We need a rear fence for the work table of a dosing machine, one per machine, 100 a year. Flat moulds, 8 to 30 mm thick, are pushed back against it by air clamps, and it has to put them in the same place every time.

The table is 740 × 410 × 15 mm with M6 threaded holes on a 30 mm grid centred on its middle. The contact line lies 167.5 mm behind the middle, and the last row of holes 180 mm behind it. A drip tray is held by two thumb screws, 24 mm in diameter, in that same row at 330 mm left and right. Two moulds may press at once, each with up to 135 N toward the rear. Dispensing tips sweep over the fence 30 mm above the table, so nothing may come near that height. Expect wet paste and scraping.

A straight, hard edge is all the mould needs, so this is bright flat bar, 25 × 10 mm, sawn to length. The drawn edge is the working face and needs no milling. With its screws on the row at 180 mm, half the 25 mm width puts that face at 167.5 mm.

S235 takes scraping with metal moulds better than aluminium would, and nickel plating lets paste be wiped off. The 10 mm height catches even an 8 mm mould over its full edge and leaves 20 mm under the passing tips.

At 600 mm long it ends 18 mm short of each thumb screw. Four M6 screws at ±90 and ±270 mm fall on the grid and share the 270 N. Their heads sink into counterbores 6.2 mm deep, so nothing stands above the bar. That leaves 3.8 mm of steel under each head.

CAD program (build123d, mm):

```python
"""Back stop. The origin lies on the table's top, in the row of holes 180 mm behind the table's middle."""

from build123d import *

DOWN = (0, 0, -1)
CLEAR = {3: 3.4, 4: 4.5, 5: 5.5, 6: 6.6, 8: 9, 10: 11}  # ISO 273 clearance holes
SINK = {3: 6.5, 4: 8, 5: 10, 6: 11, 8: 14}  # counterbores for ISO 4762 heads
STOP, STOP_GRIP = (25, 10), 3.8
BACK_STOP_L = 600
BACK_STOP_SCREWS = (-270, -90, 90, 270)
CUT = Mode.SUBTRACT


def pins(spots, way, d, length, mode=Mode.ADD):
    with Locations(*[Plane(tuple(spot), z_dir=way) for spot in spots]):
        Cylinder(d / 2, length, align=(Align.CENTER, Align.CENTER, Align.MIN), mode=mode)


def drill(spots, way, d, depth):
    pins(spots, way, d, depth, CUT)


def counterbore(spots, way, m, sunk, depth):
    drill(spots, way, SINK[m], sunk)
    drill(spots, way, CLEAR[m], depth)


def pads(plane, spots, w, h, r, depth, mode=Mode.ADD):
    """Like rectangles with corner radius r, extruded along the plane's normal."""
    with BuildSketch() as sketch:
        RectangleRounded(w, h, r) if r else Rectangle(w, h)
    extrude([plane * Pos(spot) * sketch.face() for spot in spots], amount=depth, mode=mode)


with BuildPart() as stop:
    pads(Plane.XY, [(0, 0)], BACK_STOP_L, STOP[0], 0, STOP[1])
    counterbore([(x, 0, STOP[1]) for x in BACK_STOP_SCREWS], DOWN, 6, STOP[1] - STOP_GRIP, STOP[1])

result = stop.part
```
